A servo motor hangs on its machine by this end piece, which also carries the front bearing and the shaft seal. Taking the machine's face as zero and the motor's side as positive, it needs a 130 mm square face with four M8 screws on a 145 mm circle and a 110 h7 pilot 5 mm high; a seat for a 40 × 7 mm seal from −4.5 to 2.5; a seat for a 52 × 15 mm bearing from 7 to 22, fixed both ways; and a spigot for a Ø122 bore, 7 mm deep, that starts at 14, with M5 bolts at (34, 56.5) from the axis and every quarter turn, while coil ends between Ø74 and Ø117 reach forward to 22.5 and the rotor's Ø70 end to 29. The shaft's retaining ring turns just in front of the bearing, from 5.8 to 7, and sweeps Ø33.4. The bearing loads the end piece with 1,230 N across and 450 N toward the motor, in lint and oil mist at IP65, and 20,000 are needed a year.

The many steps and pockets at this volume call for a die casting in A380, with 0.5 mm of stock on the turned faces.

- **Even walls:** the plate is 14 mm thick at the rim, but solid corners would cast porous. Pockets from the front leave a 4 mm web, and 4 mm ribs tie the hub to the rim.
- **Bolts:** the pockets are 10 mm deep, and four of them take the M5 heads, so nothing stands proud of the mounting face.
- **Bearing:** it sits against a shoulder at 7 mm. A groove behind it takes a 52 × 2 retaining ring, which holds the 450 N. The hub is Ø61 at its end, leaving 3 mm outside the ring groove and staying inside the coil ends.
- **Sealing:** the spigot, 6 mm long and 0.08 mm under the bore, has a groove that squeezes a 2 mm O-ring by a fifth.
- **Pilot:** turned to h7, with a ribbed recess inside it to save metal.

CAD program (FreeCAD, mm):

```python
"""Front flange."""

import FreeCAD as App
import Part
from FreeCAD import Vector
from math import cos, radians, sin, tan

FRAME = 130
FLANGE_T = 14
STOCK = 0.5  # on machined faces of the die castings
DRAFT_OUT = 1.5
DRAFT_BORE = 2.5
DRAFT_IN = 4
DRAFT_SHORT = 5
CAST_R, WEB_T, RIB_T, LEAD_IN = 1.5, 4, 4, 0.5
SPIGOT_PLAY, SPIGOT_L = 0.08, 6
RING_GROOVE_W = 2.6
RING_GROOVE_DEPTH = 1.6
RING_GROOVE_AT = 1.5
CLEAR = {3: 3.4, 4: 4.5, 5: 5.5, 6: 6.6}  # ISO 273 clearance holes
FLANGE_R = 8
MOUNT_PCD, MOUNT_D = 145, 9
PILOT_D, PILOT_H = 109.98, 5
RECESS_D, RECESS_FLOOR, NOSE_D, FRONT_RIB_TOP = 101, 2, 50, -2.5  # ribbed recess in the pilot
POCKET_D, INNER_RIB_H = 114, 7  # ribbed hollow on the motor's side; the coil ends stop short of it
FRONT_HUB_D, FRONT_HUB_END, FRONT_THROAT_D, FRONT_RELIEF_D = 61, 26.5, 37, 45
SIDE_POCKET_R = 59.5
SIDE_POCKET_RIM = 3
SIDE_POCKET_FROM = 12
FLANGE_POCKETS = (47, 47)
POCKET_SLANT, POCKET_FLOOR_R, TIP_POCKET_PCD, TIP_POCKET_D, FLANGE_POCKET_DEPTH = 20, 0.5, 165, 5, FLANGE_T - WEB_T
BOLT_XY = (34, 56.5)
FRONT_BEARING = (25, 52, 15)
FRONT_BEARING_AT = 7
SEAL = (25, 40, 7)
SEAL_AT = -4.5
BORE_GROOVE_D = 55
BORE_GROOVE_W = 2.15
SEAT_D = 122

ORIGIN, X, Z = Vector(0, 0, 0), Vector(1, 0, 0), Vector(0, 0, 1)


def polar(r, angle):
    return r * cos(radians(angle)), r * sin(radians(angle))


def spun(point, angle):
    """A point, or a corner with its radius, turned about the axis."""
    c, s = polar(1, angle)
    return (point[0] * c - point[1] * s, point[0] * s + point[1] * c, *point[2:])


def all_round(corners, count=4):
    """The corners of one sector, repeated clockwise round the axis."""
    return [spun(c, -360 * k / count) for k in range(count) for c in corners]


def circle_of(d, count, first=0):
    return [polar(d / 2, first + 360 * k / count) for k in range(count)]


def lean(depth, angle):
    return depth * tan(radians(angle))


def outline(corners):
    """A face through corners (x, y) or (x, y, radius)."""
    if sum(a[0] * b[1] - a[1] * b[0] for a, b in zip(corners, [*corners[1:], corners[0]])) < 0:
        corners = corners[::-1]
    points, bends = [Vector(c[0], c[1], 0) for c in corners], []
    for k, p in enumerate(points):
        if len(corners[k]) == 2:
            bends.append((p, None, p))
            continue
        r, back, on = corners[k][2], (points[k - 1] - p).normalize(), (points[(k + 1) % len(points)] - p).normalize()
        half = back.getAngle(on) / 2
        bends.append((p + back * (r / tan(half)), p + (back + on).normalize() * (r / sin(half) - r), p + on * (r / tan(half))))
    edges = []
    for k, (start, middle, end) in enumerate(bends):
        if (start - bends[k - 1][2]).Length > 1e-6:
            edges.append(Part.LineSegment(bends[k - 1][2], start).toShape())
        if middle is not None:
            edges.append(Part.Arc(start, middle, end).toShape())
    return Part.Face(Part.Wire(edges))


def turned(corners):
    """Half a section through the axis, from corners (radius, z), revolved."""
    return outline(corners).rotated(ORIGIN, X, 90).revolve(ORIGIN, Z, 360)


def cone(d, z0, z1, draft):
    """A boss or core pin that is d across at z0 and narrows toward z1."""
    height = abs(z1 - z0)
    return Part.makeCone(d / 2, d / 2 - lean(height, draft), height, Vector(0, 0, z0), Vector(0, 0, 1 if z1 > z0 else -1))


def boss(d, floor, top):
    """A cast boss that is d across at its top, with draft and a fillet at its foot."""
    foot, sunk = d / 2 + lean(abs(top - floor), DRAFT_BORE), floor - (top - floor) / abs(top - floor)
    return turned([(0, sunk), (foot + 2, sunk), (foot + 2, floor), (foot, floor, CAST_R), (d / 2, top), (0, top)])


def block(length, width, z0, z1, draft, r=None):
    """A block of the given size at z0 that narrows toward z1; its upright edges may be rounded."""
    wires = []
    for z, inset in ((z0, 0), (z1, lean(abs(z1 - z0), draft))):
        x, y = length / 2 - inset, width / 2 - inset
        corners = [(-x, -y), (x, -y), (x, y), (-x, y)]
        if r is not None:
            corners = [(*c, r - inset) for c in corners]
        wires.append(outline(corners).OuterWire.translated(Vector(0, 0, z)))
    return Part.makeLoft(wires, True, True)


def ribs(d_in, d_out, z0, z1, first=0):
    """Four ribs that bridge the ring between two diameters."""
    rib = block((d_out - d_in) / 2 + 3, RIB_T, z0, z1, DRAFT_SHORT).translated(Vector((d_in + d_out) / 4, 0, 0))
    return [rib.rotated(ORIGIN, Z, first + 90 * k) for k in range(4)]


def spigot_cut(d, length, face, way):
    """What the lathe takes from round a spigot that stands on a face and points along way: with O-ring groove and lead-in."""
    r, root = (d - SPIGOT_PLAY) / 2, d / 2 - RING_GROOVE_DEPTH
    near, far = RING_GROOVE_AT, RING_GROOVE_AT + RING_GROOVE_W
    corners = [(r, 0), (r, near), (root, near), (root, far), (r, far), (r, length - LEAD_IN), (r - LEAD_IN, length), (r - 6, length), (r - 6, length + 1), (FRAME, length + 1), (FRAME, 0)]
    return turned([(x, face + way * z) for x, z in corners])


BOLTS = all_round([BOLT_XY])
MOUNT_HOLES = circle_of(MOUNT_PCD, 4, 45)
FRONT_BEARING_END = FRONT_BEARING_AT + FRONT_BEARING[2]


def pocket_wire(centres, r, z, slant):
    """The outline of a side pocket at height z, from the centres of its corners and their radius there."""
    a, b, c, d = centres
    left, top, end = Vector(-1, 0, 0), Vector(0, 1, 0), Vector(cos(radians(slant)), -sin(radians(slant)), 0)
    corners = [(a, left, (a * -1).normalize()), (b, (b * -1).normalize(), end), (c, end, top), (d, top, left)]
    bends = [(p + m * r, p + (m + n).normalize() * r, p + n * r) for p, m, n in corners]
    edges = []
    for k, (start, middle, stop) in enumerate(bends):
        last = bends[k - 1][2]
        if k == 1:  # the round wall
            edges.append(Part.Arc(last, (last + start).normalize() * start.Length, start).toShape())
        else:
            edges.append(Part.LineSegment(last, start).toShape())
        edges.append(Part.Arc(start, middle, stop).toShape())
    return Part.Wire(edges).translated(Vector(0, 0, z))


def side_pockets(ends, mouth, floor, slant=0):
    """The cores of pockets between the round wall and the straight rim, two on each side; their outer ends may slant past the mounting holes."""
    rim = FRAME / 2 - SIDE_POCKET_RIM
    reach, x = SIDE_POCKET_R + CAST_R, SIDE_POCKET_FROM + CAST_R
    cores = []
    for way, end in zip((-1, 1), ends):
        # Centres of the corner radii; the draft leaves them in place
        outer = Vector(end - lean(CAST_R, slant) - CAST_R / cos(radians(slant)), rim - CAST_R, 0)
        down = Vector(-sin(radians(slant)), -cos(radians(slant)), 0)
        along = outer.dot(down)
        inner = outer + down * (-along - (along ** 2 - outer.dot(outer) + reach ** 2) ** 0.5)
        centres = [Vector(x, (reach ** 2 - x ** 2) ** 0.5, 0), inner, outer, Vector(x, rim - CAST_R, 0)]
        floor_r = CAST_R - lean(abs(floor - mouth), DRAFT_IN)
        core = Part.makeLoft([pocket_wire(centres, CAST_R, mouth, slant), pocket_wire(centres, floor_r, floor, slant)], True, True)
        core = core.makeFillet(POCKET_FLOOR_R, [e for e in core.Edges if abs(e.CenterOfMass.z - floor) < 0.01])
        cores.append(core if way > 0 else core.mirror(ORIGIN, X))
    return [core.rotated(ORIGIN, Z, 90 * k) for core in cores for k in range(4)]


def front_flange_casting():
    nose, back, rim, hub_end = -PILOT_H - STOCK, FLANGE_T + STOCK, FLANGE_T + SPIGOT_L + STOCK, FRONT_HUB_END + STOCK
    floor, seal_floor, shoulder, relief = RECESS_FLOOR + WEB_T, SEAL_AT + SEAL[2] - STOCK, FRONT_BEARING_AT + STOCK, FRONT_BEARING_AT - 1
    casting = block(FRAME, FRAME, back, -STOCK, DRAFT_OUT, FLANGE_R)
    casting = casting.fuse(cone(PILOT_D + 3 * STOCK, -STOCK, nose, DRAFT_IN))
    casting = casting.fuse(cone(SEAT_D + 3 * STOCK, back, rim, DRAFT_IN)).removeSplitter()
    # Recess in the pilot, and the hollow on the motor's side
    slope = lean(RECESS_FLOOR - nose, DRAFT_IN)
    casting = casting.cut(turned([(NOSE_D / 2, nose), (NOSE_D / 2 + slope, RECESS_FLOOR, CAST_R), (RECESS_D / 2 - slope, RECESS_FLOOR, CAST_R), (RECESS_D / 2, nose)]))
    casting = casting.cut(turned([(0, rim), (0, floor), (POCKET_D / 2 - lean(rim - floor, DRAFT_IN), floor, CAST_R), (POCKET_D / 2, rim)]))
    # Bearing hub and ribs
    casting = casting.fuse(boss(FRONT_HUB_D, floor, hub_end)).removeSplitter()
    casting = casting.multiFuse(ribs(NOSE_D, RECESS_D, RECESS_FLOOR, FRONT_RIB_TOP, 45)).removeSplitter()
    casting = casting.multiFuse(ribs(FRONT_HUB_D, POCKET_D, floor, floor + INNER_RIB_H)).removeSplitter()
    # Cored from the front: seal bore, throat, mounting holes; from the rear: bearing bore and its relief
    cores = [
        cone(SEAL[1] - STOCK, nose, seal_floor, DRAFT_IN),
        cone(FRONT_THROAT_D, seal_floor, relief, DRAFT_SHORT),
        cone(FRONT_BEARING[1] - STOCK, hub_end, shoulder, DRAFT_BORE),
        cone(FRONT_RELIEF_D, shoulder, relief, 2 * DRAFT_SHORT),
    ]
    cores += [cone(MOUNT_D - STOCK, -STOCK, back, DRAFT_BORE).translated(Vector(x, y, 0)) for x, y in MOUNT_HOLES]
    # Pockets in the mounting face; the bolts' heads lie in four of them
    cores += [cone(TIP_POCKET_D, -STOCK, FLANGE_POCKET_DEPTH, DRAFT_IN).translated(Vector(x, y, 0)) for x, y in circle_of(TIP_POCKET_PCD, 4, 45)]
    cores += side_pockets(FLANGE_POCKETS, -STOCK, FLANGE_POCKET_DEPTH, POCKET_SLANT)
    for core in cores:
        casting = casting.cut(core)
    return casting


pilot, seal, bore, groove = PILOT_D / 2, SEAL[1] / 2, FRONT_BEARING[1] / 2, BORE_GROOVE_D / 2
nose, seal_floor, groove_end, over = -PILOT_H, SEAL_AT + SEAL[2], FRONT_BEARING_END + BORE_GROOVE_W, FRONT_HUB_END + 1
flange = front_flange_casting()
# Mounting face, pilot and seal bore
flange = flange.cut(turned([(0, nose - 1), (FRAME, nose - 1), (FRAME, 0), (pilot, 0), (pilot, nose + LEAD_IN), (pilot - LEAD_IN, nose), (seal + LEAD_IN, nose), (seal, nose + LEAD_IN), (seal, seal_floor), (0, seal_floor)]))
# Spigot; bearing bore with its ring groove
flange = flange.cut(spigot_cut(SEAT_D, SPIGOT_L, FLANGE_T, 1))
flange = flange.cut(turned([(0, FRONT_BEARING_AT), (bore, FRONT_BEARING_AT), (bore, FRONT_BEARING_END), (groove, FRONT_BEARING_END), (groove, groove_end), (bore, groove_end), (bore, FRONT_HUB_END - LEAD_IN),
                            (bore + LEAD_IN, FRONT_HUB_END), (FRONT_HUB_D, FRONT_HUB_END), (FRONT_HUB_D, over), (0, over)]))
for x, y in MOUNT_HOLES:
    flange = flange.cut(Part.makeCylinder(MOUNT_D / 2, over - nose, Vector(x, y, nose)))
for x, y in BOLTS:
    flange = flange.cut(Part.makeCylinder(CLEAR[5] / 2, over - nose, Vector(x, y, nose)))

result = flange.removeSplitter()
Part.show(result)
```
